Radio noise must not leave a server through the front of its drive trays, yet cooling air must enter there. This screen covers the back of the tray's plastic front piece. In mm: x forward from that back face, y right of centre, z up from the underside.
- The front piece is 104.8 wide and 27.4 high. Its flange seats run to x 9.3 on top and 11.1 below, from y −48.8.
- The top seat has 16 grooves, 3.4 wide, 0.7 deep and 7.8 long, from y −45.4 at 6.3 pitch.
- The tray's sides stand 102.8 apart, up to z 18.4.
- Screws of 2.5 clamp the screen at y ±45.3, z 13.
- It touches the tray above, at z 27.8.
- It keeps in two upright 4 mm pins, at x 10.5, y −46 and 25.8, which enter from below.
- It passes 0.83 l/s through holes of at most 5 a side.
- 200,000 are needed yearly.

The screen has to bridge a 0.4 mm gap to the next tray with contacts only a few millimetres long. Sixteen arched fingers, 2.6 mm wide, stand 0.8 mm above the top flange and are pressed halfway down, into the grooves. In 0.15 mm foil this costs about 850 MPa, so the material is hard 301 stainless spring steel. A progressive die pierces, forms and folds it.

The face has 58 holes of 4.3 × 4 mm. Together they open about 990 mm², through which the air moves at roughly 0.8 m/s.

The bottom flange reaches 10.8 mm forward, past the pins' centres, and so shuts both pins in. The top flange needs only 9 mm. On the right the screen widens from 50.5 to 52 mm from the centre once it is above the tray's side. Two 3.2 mm holes take the screws.

CAD program (FreeCAD, mm):

```python
"""EMI shield."""

import math

import FreeCAD as App
import Part
from FreeCAD import Vector

SIDES = (-1, 1)
HALF_W, RAIL_H, HEIGHT = 52.4, 18.4, 27.4  # a drive of 26.1 on the floor stays under the bezel's top
SCREW_Y, SCREW_Z, SCREW_CLEAR = 45.3, 13, 3.2
SCREWS = [(side * SCREW_Y, SCREW_Z) for side in SIDES]
FOIL, FOIL_R = 0.15, 0.6
SHIELD_Y, FLANGE_Y, FLANGE_L = 50.5, (-48.5, 52), 9
FOOT_L = 10.8  # the bottom flange keeps the pins in, and the fingers of the tray below touch it
SHIELD_NEAR = [(FLANGE_Y[0], 0), (FLANGE_Y[0], 1.2), (-SHIELD_Y, 3.4)]
SHIELD_NEAR += [(y, HEIGHT - z) for y, z in SHIELD_NEAR[::-1]]
SHIELD_FAR = [(SHIELD_Y, 0), (SHIELD_Y, RAIL_H + 0.4), (FLANGE_Y[1], RAIL_H + 0.4), (FLANGE_Y[1], HEIGHT)]
FINGER_Y = [-45.4 + 6.3 * i for i in range(16)]
FINGER_X, FINGER_W, FINGER_SLIT, FINGER_WINDOW = 0.9, 2.6, 0.3, 7.1
FINGER_RUN = [(11, FOIL_R, 3.8), (-45, 3.2, 0.3)]
GRID_Y, GRID_Z = [-30 + 5 * i for i in range(15)], [5.5 + 4.7 * i for i in range(4)]
GRID_HOLE, GRID_R = (4.3, 4), 0.3
DIMPLES = [(GRID_Y[i], GRID_Z[-1]) for i in (4, 10)] + [(y, 20.5) for y, _ in SCREWS]
DIMPLE, DIMPLE_H = (2.2, 2.2, 0.9), FOIL
GRID = [(y, z) for y in GRID_Y for z in GRID_Z if (y, z) not in DIMPLES]
DASH, DASH_Z = (4.5, 0.6), 1.8  # row of slots over the lower bend


def rounded(length, width, radius, z=0):
    """A centred rectangle with rounded corners."""
    x, y = length / 2 - radius, width / 2 - radius
    arcs = [
        Part.makeCircle(radius, Vector(cx, cy, z), Vector(0, 0, 1), start, start + 90)
        for cx, cy, start in ((x, y, 0), (-x, y, 90), (-x, -y, 180), (x, -y, 270))
    ]
    edges = []
    for arc, following in zip(arcs, arcs[1:] + arcs[:1]):
        edges += [arc, Part.makeLine(arc.Vertexes[-1].Point, following.Vertexes[0].Point)]
    return Part.Wire(edges)


def slot(length, width):
    """A centred slot with round ends, along x."""
    x, r = (length - width) / 2, width / 2
    return Part.Wire([
        Part.makeLine(Vector(-x, -r, 0), Vector(x, -r, 0)),
        Part.Arc(Vector(x, -r, 0), Vector(x + r, 0, 0), Vector(x, r, 0)).toShape(),
        Part.makeLine(Vector(x, r, 0), Vector(-x, r, 0)),
        Part.Arc(Vector(-x, r, 0), Vector(-x - r, 0, 0), Vector(-x, -r, 0)).toShape(),
    ])


def on_face(solid, x, places):
    """Copies of a solid at each place (y, z), turned so that its x, y and z run along y, z and x."""
    turned = solid.rotated(Vector(0, 0, 0), Vector(1, 1, 1), 120)
    return [turned.translated(Vector(x, y, z)) for y, z in places]


def block(x0, x1, z0, z1, radius=0):
    """A block over the full width of the shield, with the long edges at x0 rounded."""
    solid = Part.makeBox(x1 - x0, 2 * HALF_W, z1 - z0, Vector(x0, -HALF_W, z0))
    if radius:
        edges = [e for e in solid.Edges if e.Length > HALF_W and e.CenterOfMass.x < x0 + 0.001]
        solid = solid.makeFillet(radius, edges)
    return solid


def finger(run, thickness, width):
    """A finger that leaves a sheet at the origin along x, and bends toward z."""
    # middle and end of each arc, then end of each straight, on the centre line
    stations = [(0, thickness / 2, 0)]
    for angle, radius, straight in run:
        x, z, way = stations[-1]
        r = math.copysign(radius + thickness / 2, angle)
        for turn in (angle / 2, angle):
            to = way + math.radians(turn)
            stations.append((x + r * (math.sin(to) - math.sin(way)), z + r * (math.cos(way) - math.cos(to)), to))
        x, z, way = stations[-1]
        stations.append((x + straight * math.cos(way), z + straight * math.sin(way), way))
    lower, upper = [
        [Vector(x - d * math.sin(way), -width / 2, z + d * math.cos(way)) for x, z, way in stations]
        for d in (-thickness / 2, thickness / 2)
    ]

    edges = []
    for i in range(1, len(lower), 3):
        edges.append(Part.Arc(lower[i - 1], lower[i], lower[i + 1]).toShape())
        edges.append(Part.makeLine(lower[i + 1], lower[i + 2]))
    edges.append(Part.makeLine(lower[-1], upper[-1]))
    for i in range(len(upper) - 2, 0, -3):
        edges.append(Part.makeLine(upper[i + 1], upper[i]))
        edges.append(Part.Arc(upper[i], upper[i - 1], upper[i - 2]).toShape())
    edges.append(Part.makeLine(upper[0], lower[0]))
    return Part.Face(Part.Wire(edges)).extrude(Vector(0, width, 0))


def embossed(sheet, places, top, h, thickness):
    """The sheet with an emboss toward -x at each place (y, z); top is the length, width and corner radius."""
    form = Part.makeLoft(
        [rounded(top[0] + 2 * h, top[1] + 2 * h, top[2] + h), rounded(*top, -h)],
        True,  # solid
        True,  # ruled
    )
    bumps = on_face(form, -thickness, places)
    hollows = on_face(form, 0, places)
    return sheet.fuse(bumps).cut(hollows)


# bent sheet
outline = [Vector(-FOOT_L, y, z) for y, z in SHIELD_NEAR + SHIELD_FAR[::-1]]
shield = (
    block(-FOIL, FOOT_L, 0, HEIGHT, FOIL_R + FOIL)
    .cut(block(0, FOOT_L, FOIL, HEIGHT - FOIL, FOIL_R))
    .cut(block(FLANGE_L, FOOT_L, HEIGHT / 2, HEIGHT))
    .common(Part.Face(Part.makePolygon(outline + outline[:1])).extrude(Vector(2 * FOOT_L, 0, 0)))
)

# holes in the face
grid_hole = Part.Face(rounded(*GRID_HOLE, GRID_R)).extrude(Vector(0, 0, FOIL))
dash = Part.Face(slot(*DASH)).extrude(Vector(0, 0, FOIL))
shield = (
    shield
    .cut(on_face(grid_hole, -FOIL, GRID))
    .cut(on_face(dash, -FOIL, [(y, DASH_Z) for y in FINGER_Y]))
    .cut([Part.makeCylinder(SCREW_CLEAR / 2, FOIL, Vector(-FOIL, y, z), Vector(1, 0, 0)) for y, z in SCREWS])
)

# fingers in the top flange
roots = [Vector(FINGER_X, y, HEIGHT - FOIL) for y in FINGER_Y]
window_w = FINGER_W + 2 * FINGER_SLIT
windows = [Part.makeBox(FINGER_WINDOW, window_w, FOIL, root - Vector(0, window_w / 2, 0)) for root in roots]
spring = finger(FINGER_RUN, FOIL, FINGER_W)
shield = shield.cut(windows).fuse([spring.translated(root) for root in roots])

result = embossed(shield, DIMPLES, DIMPLE, DIMPLE_H, FOIL)
Part.show(result)
```
